A machine has a removable access panel that stands on its sill between two posts. A small piece on each post has to hold it.

- Datum: the middle of the upright slot in the post's rear face, which takes an M6 slot nut. The post is 50 mm deep, and its edge is 25 mm from the datum.
- The panel's frame is 36 mm wide and 36 mm deep. It starts 3 mm beside the post, flush with the post's front.
- An M6 x 50 screw comes from the front through the middle of that frame, 46 mm from the datum.
- The panel must not go in when someone pushes its middle with 300 N.
- It comes off from the front, with one tool and no loose nuts.
- 80 pieces a year.

The panel's back lies 14 mm further forward than the post's. So the piece is stepped: a 6 mm lug on the post, and a nose 20 mm thick that fills the 14 mm step and backs the frame. I mill it from 6061-T6 flat bar, 72 x 30 mm.

The nose starts 27 mm from the datum, 2 mm clear of the post's edge, and runs to 60 mm. Its M6 thread, at 46 mm, takes the last 14 mm of the screw, so no loose nut is needed.

Half of the push, 150 N, acts on each stop with a 46 mm lever. At the lug's 6.6 mm hole that is 6.9 N m on a section of 23.4 x 6 mm: 49 MPa, far below the alloy's yield.

The step is the same at either post, so one piece fits both sides.

The part in FreeCAD (millimetres):

```python
"""Panel stop. It lies on the back of a post, and its nose behind the access panel."""

import FreeCAD as App
import Part
from FreeCAD import Vector

CLEAR = {3: 3.4, 4: 4.5, 5: 5.5, 6: 6.6, 8: 9, 10: 11, 12: 13.5}
BIG, SMALL = 50, 36
HALF = SMALL / 2
DOOR_GAP = 3
STOP_REACH, STOP_T = BIG / 2 + DOOR_GAP + HALF, 6


def block(x0, x1, y0, y1, z0, z1):
    return Part.makeBox(x1 - x0, y1 - y0, z1 - z0, Vector(x0, y0, z0))


def hole(x, y, z, d, depth):
    """A cylinder that goes down from (x, y, z)."""
    return Part.makeCylinder(d / 2, depth, Vector(x, y, z - depth))


def slab(x0, x1, y0, y1, r, z0, z1):
    """A block with its upright edges rounded."""
    body = block(x0, x1, y0, y1, z0, z1)
    return body.makeFillet(r, [e for e in body.Edges if e.BoundBox.ZLength > 1])


part = slab(-12, STOP_REACH + 14, -15, 15, 2, SMALL - BIG, STOP_T)
# the room for the post runs 1 mm past the outer faces
part = part.cut(block(-12 - 1, BIG / 2 + 2, -15 - 1, 15 + 1, SMALL - BIG - 1, 0))
part = part.cut(hole(0, 0, STOP_T, CLEAR[6], STOP_T))
part = part.cut(hole(STOP_REACH, 0, STOP_T, 6, STOP_T + BIG - SMALL))

result = part.removeSplitter()
Part.show(result)
```
